A relay socket grips a 35 mm rail between fixed hooks and this sliding piece, which a screwdriver draws out. Datum: socket centre, underside; mm; the hooks lie towards +y.

- Slot: open at y -25.5, end wall y -16.8; 21.9 wide from z 1.4 to 5.1, 12.4 wide below.
- Rail: edge at y -17.3, lip from z 3.2 to 4.2. Pressing the socket on must engage it; 2.3 of travel must free it.
- Spring: 4 across, axis z 3, from y -24.2; 6.5 long at rest, 4.8 N on the rail, 7.7 N drawn out.
- Fixed tongue: 9.6 wide, y -25.5 to -24.2, down to z 1.1, with a central slot 1.6 wide. It seats the spring and limits travel, but arrives from above only after latch and spring are in place.
- Drawn out, stay within y -39.5.
- No live metal; dry, 40 °C; 300,000 a year.

The spring supplies the grip, so the plastic only has to slide and pass the force on. Acetal slides easily, and with no live metal on it the latch needs no V-0 grade. It is injection moulded between two plates.

At rest its shoulder stands at y -16.8, which is 0.5 mm past the rail's edge. The rail therefore pushes it back, and the spring clamps with 4.8 N. The nose reaches 1.3 mm behind the lip. A ramp of about 46° under it rides over the lip as the socket is pressed on.

Drawn out 2.3 mm, the nose clears the edge by 0.5 mm, and the end of the tongue's pocket meets the tongue. A fin 1.2 mm wide holds the spring squeezed during assembly; the slotted tongue then passes on both sides of it and takes over.

The screwdriver eye, 6 x 1.9 mm, lies outside the socket's end. The wings of the 3.5 mm plate are pocketed to a 1.3 mm floor, to keep the walls even.

CAD program (CadQuery, mm):

```python
"""Latch."""

import math

import cadquery as cq

DRAFT = 0.6
PLAY = 0.2
SNUG = 0.1
RAIL_Y = 17.7
LIP_Z = 3
HALF_L = 25.5
WALL = 1.3
RIB = 1
PLATE_Z = 6.5
GRIP_X, GRIP_T, GRIP_Z, LATCH_TOP, HUMP_X = 10.8, 2.2, 1.5, 5, 3.2
SLIDER_X, SLIDER_Z, LATCH_SHOULDER, LATCH_REACH, LATCH_STROKE = 6, 0.1, -16.8, 1.3, 2.3
TONGUE_X = 4.8
FIN_X = 0.6
POCKET_Z = 0.9
POCKET_END = -17.7
LATCH_SPRING_D = 4
TONGUE_Y = WALL - HALF_L


def about(half, middle=0):
    return middle - half, middle + half


def pocket(xs, ys, floor):
    """A pocket from its floor up to the latch's top, widening on the way by the mould's draft."""
    depth = LATCH_TOP - floor
    growth = 2 * depth * math.tan(math.radians(DRAFT))
    top = cq.Plane(origin=(sum(xs) / 2, sum(ys) / 2, LATCH_TOP), xDir=(1, 0, 0), normal=(0, 0, -1))
    return (
        cq.Workplane(top)
        .rect(abs(xs[1] - xs[0]) + growth, abs(ys[1] - ys[0]) + growth)
        .extrude(depth, taper=DRAFT)
    )


front, back, tip = -HALF_L - GRIP_T, -HALF_L - SNUG, LATCH_SHOULDER + LATCH_REACH
stop, bore = TONGUE_Y + LATCH_STROKE, LATCH_SPRING_D / 2 + PLAY

grip = (
    cq.Workplane("XY", origin=(0, 0, GRIP_Z))
    .polyline([
        (-GRIP_X, LATCH_SHOULDER), (-GRIP_X, front),
        (-4.8, front), (-2.5, front - 2), (2.5, front - 2), (4.8, front),
        (GRIP_X, front), (GRIP_X, LATCH_SHOULDER),
    ])
    .close()
    .extrude(LATCH_TOP - GRIP_Z)
    .edges("|Z")
    .filter(lambda e: e.Center().y < -HALF_L - 1)
    .fillet(0.7)
)

# screwdriver eye
eye = (
    cq.Workplane("XY")
    .moveTo(-3, front + 0.9)
    .threePointArc((0, front - 1), (3, front + 0.9))
    .close()
    .extrude(PLATE_Z)
)

# hump behind the eye
hump = (
    cq.Workplane("XZ", origin=(0, back, 0))
    .moveTo(-HUMP_X, LATCH_TOP)
    .threePointArc((0, PLATE_Z - PLAY), (HUMP_X, LATCH_TOP))
    .close()
    .extrude(RIB)
)

# keel, with the ramp that rides over the rail's lip
keel = (
    cq.Workplane("YZ")
    .polyline([(back, SLIDER_Z), (-RAIL_Y, SLIDER_Z), (tip, LIP_Z - 0.6), (tip, LIP_Z), (back, LIP_Z)])
    .close()
    .extrude(SLIDER_X, both=True)
)

latch = grip.cut(eye).union(hump).union(keel)

# Pockets for tongue and spring; a fin keeps the spring squeezed until the tongue is in
latch = latch.cut(pocket(about(TONGUE_X + PLAY), (back, stop), POCKET_Z))
latch = latch.cut(pocket(about(bore), (TONGUE_Y, POCKET_END), POCKET_Z))
fin_start, fin_end = back - RIB / 2, TONGUE_Y - PLAY
fin = (
    cq.Workplane("XY", origin=(0, (fin_start + fin_end) / 2, POCKET_Z))
    .rect(2 * FIN_X, fin_end - fin_start)
    .extrude(LATCH_TOP - POCKET_Z, taper=DRAFT)
)
latch = latch.union(fin)
for i in (-1, 1):
    latch = latch.cut(
        pocket((i * (bore + RIB), i * (TONGUE_X + PLAY)), (stop + WALL, POCKET_END - RIB / 2), POCKET_Z)
    )
    latch = latch.cut(
        pocket((i * (SLIDER_X + PLAY), i * (GRIP_X - WALL)), (back, POCKET_END - RIB / 2), GRIP_Z + WALL)
    )

result = latch
```
